On each side of a spray drone, a level member ties the front leg to the rear leg and carries the spray boom at its middle. The legs' axes are 236 mm apart. On each leg is a socket of 19.2 mm bore, whose floor is 12 mm from the leg's axis and whose mouth is 34 mm from it; an M3 bolt crosses the socket 25 mm from the axis, parallel to the leg. The boom's clamp has a ring of the same bore. Someone leaning on the boom's outer nozzle with 50 N puts about 130 N on the member's middle. It lives in spray and mud. We need 600 a year.

The sockets take a 19.05 mm (3/4 inch) tube, which is stock, so the piece is 7075-T6 tube sawn to length, drilled and anodised.

Its length is the distance between socket floors: 236 − 2 × 12 = 212 mm. Two 3.2 mm cross holes, 93 mm each side of the middle, take the M3 bolts.

The wall is 0.9 mm. Between the socket mouths 168 mm is free, so 130 N at the middle gives at most 130 × 168 / 4 = 5.5 N m. Over the tube's 222 mm³ that is 25 MPa, a small part of the alloy's strength. The middle is left undrilled, since the boom's clamp holds by friction and can be set anywhere along it.

The part in CadQuery (millimetres):

```python
"""Brace tube."""

import cadquery as cq

INCH = 25.4
GEAR_D = 0.75 * INCH
GEAR_WALL = 0.9
LEG_Y = 118
TEE_STOP = 12
TEE_BOLT_Z = 25
BOTH = (-1, 1)


def span(width):
    return (-width / 2, width / 2)


BRACE_HALF = LEG_Y - TEE_STOP
BRACE_HOLES = [(s * (LEG_Y - TEE_BOLT_Z), 3.2) for s in BOTH]
d = GEAR_D
wall = GEAR_WALL
ends = span(2 * BRACE_HALF)
holes = BRACE_HOLES

length = (
    cq.Workplane("YZ")
    .workplane(offset=ends[0])
    .circle(d / 2)
    .circle(d / 2 - wall)
    .extrude(ends[1] - ends[0])
)
for x, size in holes:
    length = length.cut(
        cq.Workplane("XZ", origin=(x, d, 0)).circle(size / 2).extrude(2 * d)
    )

result = length
```
